A drone's camera head tilts between two cheeks of a nylon yoke. A motor carries one side; design the pivot for the other. 50 are needed a year.

- Datum: the cheek's outer face, on the tilt axis, measured inward.
- The cheek is 2.5 mm thick with an 8.1 mm hole.
- After a 0.5 mm gap comes a bearing in the head, 8 × 16 × 5 mm, whose inner ring must stand still with the yoke.
- Behind the bearing the lead runs on to the camera and twists as the head tilts, so nothing may reach past 8 mm.
- The camera goes in after the pivot. Until then its 22 mm hole in the head's front gives access to the back of the inner ring, which a 14 mm hole behind the bearing leaves open.
- The camera's lead, 3 mm across, passes through the pivot with a nylon bush round it.
- The pivot goes in from outside, after the head is in place.
- Outside the cheek there is a recess 13 mm across.
- Motion: 120° in all. Load: the light head, and a 50 N knock by hand.

The pivot goes in after the head, from outside, and a cable runs through it. That makes it a hollow, flanged pin, turned and drilled from 6061 bar in one simple job.

The 8 mm stem is 8 mm long: 2.5 mm of cheek, 0.5 mm of gap and the full 5 mm of bearing. It ends flush with the inner ring, clear of what lies behind. It is a light press in that ring, so the ring stands still while the head turns. A chamfer at the tip starts it straight. The ring must be backed up during pressing, or the force would go through the balls. A hooked anvil does this, put in through the camera's empty hole.

The 12 mm flange, 2 mm thick, stops against the cheek and gives the adhesive a face. It fits the 13 mm recess.

A 5 mm bore takes the bush and the lead and leaves a 1.5 mm wall. A 50 N knock shears 30.6 mm², which is under 2 MPa.

The model, in build123d:

```python
"""Tilt axle."""

from build123d import *

LEAD = 0.5  # chamfer at the stem's tip
YOKE_WALL = 2.5
HEAD_PLAY = 0.5
TILT_BEARING = (8, 16, 5)
AXLE_BORE = 5
AXLE_FLANGE = (12, 2)


def turned(outline):
    """Revolves a half section of (diameter, z) about Z."""
    with BuildSketch(Plane.XZ) as half:
        Polygon(*[(d / 2, z) for d, z in outline], align=None)
    revolve(half.sketch, axis=Axis.Z)


AXLE_L = YOKE_WALL + HEAD_PLAY + TILT_BEARING[2]
AXLE_OUTLINE = [(TILT_BEARING[0] - 2 * LEAD, AXLE_L), (TILT_BEARING[0], AXLE_L - LEAD), (TILT_BEARING[0], 0), (AXLE_FLANGE[0], 0), (AXLE_FLANGE[0], -AXLE_FLANGE[1])]

with BuildPart() as axle:
    turned([(AXLE_BORE, AXLE_L), *AXLE_OUTLINE, (AXLE_BORE, -AXLE_FLANGE[1])])

result = axle.part
```
